Design the hub that carries two folding blades on a drone's motor. Zero is the flat top of the motor's bell, on the shaft.

- Motor: a 4 mm pilot, 3 mm high, and two M3 threads 12 mm apart, 5.4 mm deep. The screws are M3 × 8.
- Blades: their pivots are 36 mm apart. Each root is 4.5 mm thick, with a bore of 5.24 mm and an end radius of 7.5 mm, and swings 90° each way. A 0.5 mm washer, 14 mm across, lies above and below it. A wave washer under that, 8.2 mm in bore, is 0.6 mm high when squeezed.
- A 2 mm link plate lies across the top. An M3 × 12 screw at each pivot, with 1.2 mm of a cone washer under its head, clamps it and needs a thread below.

At 7,400 rpm each blade, about 14 g with its mass centre 85 mm from the shaft, pulls outward. Balance matters, and so does rain. 400 a year.

Each blade pulls with 0.014 × 0.085 × 775² = 0.7 kN, and that decides the material. The force acts 4.9 mm above the middle of the hub's floor. If a pivot stood alone, the 3 mm floor beside the centre block would see about 230 MPa. The link plate holds the pivots' tops and lowers that, but I don't want to depend on it. 6061 would be near yield; 7075-T6 has twice the margin.

The hub is milled from plate and anodised. Its outline is three lobes of 7.5 mm radius joined by waists, symmetrical for balance. Pivots 5 mm across stand 6.1 mm above the floor, which is exactly the stack of wave washer, washers and root. The link plate therefore clamps on metal and the blades stay free to swing. A collar 8 mm across and 0.35 mm high centres the wave washer.

The centre block ends 9.7 mm from the shaft, 0.8 mm clear of the blade roots. Its screws are sunk, so each reaches 4.5 mm into the motor.

The model, in build123d:

```python
"""Propeller hub."""

import math
from build123d import *

MOTOR_PILOT = 4
PIVOT_X, PIVOT_D, HUB_BOLT_X, HUB_END_R, HUB_WAIST_R = 18, 5, 6, 7.5, 14
PROP_HUB_FLOOR = 3
PROP_HUB_POCKET = 8.3
PROP_HUB_SEAT = 3.5
PROP_HUB_HOLE = (3.2, 5.7)
WASHER_T = 0.5
ROOT_T = 4.5
WAVE_H = 0.6
WAVE_PILOT = (8, 0.35)
PROP_HUB_H = PROP_HUB_FLOOR + WAVE_H + ROOT_T + 2 * WASHER_T
UP = (Align.CENTER, Align.CENTER, Align.MIN)
SIDES = (-1, 1)


def four(x, y):
    return [(a * x, b * y) for a in SIDES for b in SIDES]


def link_outline():
    """Three lobes, joined by waists."""
    reach = HUB_END_R + HUB_WAIST_R
    up = math.sqrt(reach ** 2 - (PIVOT_X / 2) ** 2)
    with BuildSketch() as outline:
        Rectangle(2 * PIVOT_X, 2 * up * HUB_END_R / reach)
        with Locations(*four(PIVOT_X / 2, up)):
            Circle(HUB_WAIST_R, mode=Mode.SUBTRACT)
        with GridLocations(PIVOT_X, 1, 3, 1):
            Circle(HUB_END_R)
    return outline.sketch


with BuildPart() as hub:
    extrude(link_outline(), PROP_HUB_H)
    with Locations((-PIVOT_X, 0, PROP_HUB_FLOOR), (PIVOT_X, 0, PROP_HUB_FLOOR)):
        Box(2 * PROP_HUB_POCKET, 2 * PROP_HUB_POCKET, PROP_HUB_H, align=UP, mode=Mode.SUBTRACT)
        Cylinder(PIVOT_D / 2, PROP_HUB_H - PROP_HUB_FLOOR, align=UP)
        Cylinder(WAVE_PILOT[0] / 2, WAVE_PILOT[1], align=UP)
        Hole(1.5)
    with Locations((-HUB_BOLT_X, 0, PROP_HUB_H), (HUB_BOLT_X, 0, PROP_HUB_H)):
        CounterBoreHole(PROP_HUB_HOLE[0] / 2, PROP_HUB_HOLE[1] / 2, PROP_HUB_H - PROP_HUB_SEAT)
    Hole(MOTOR_PILOT / 2 + 0.01)

result = hub.part
```
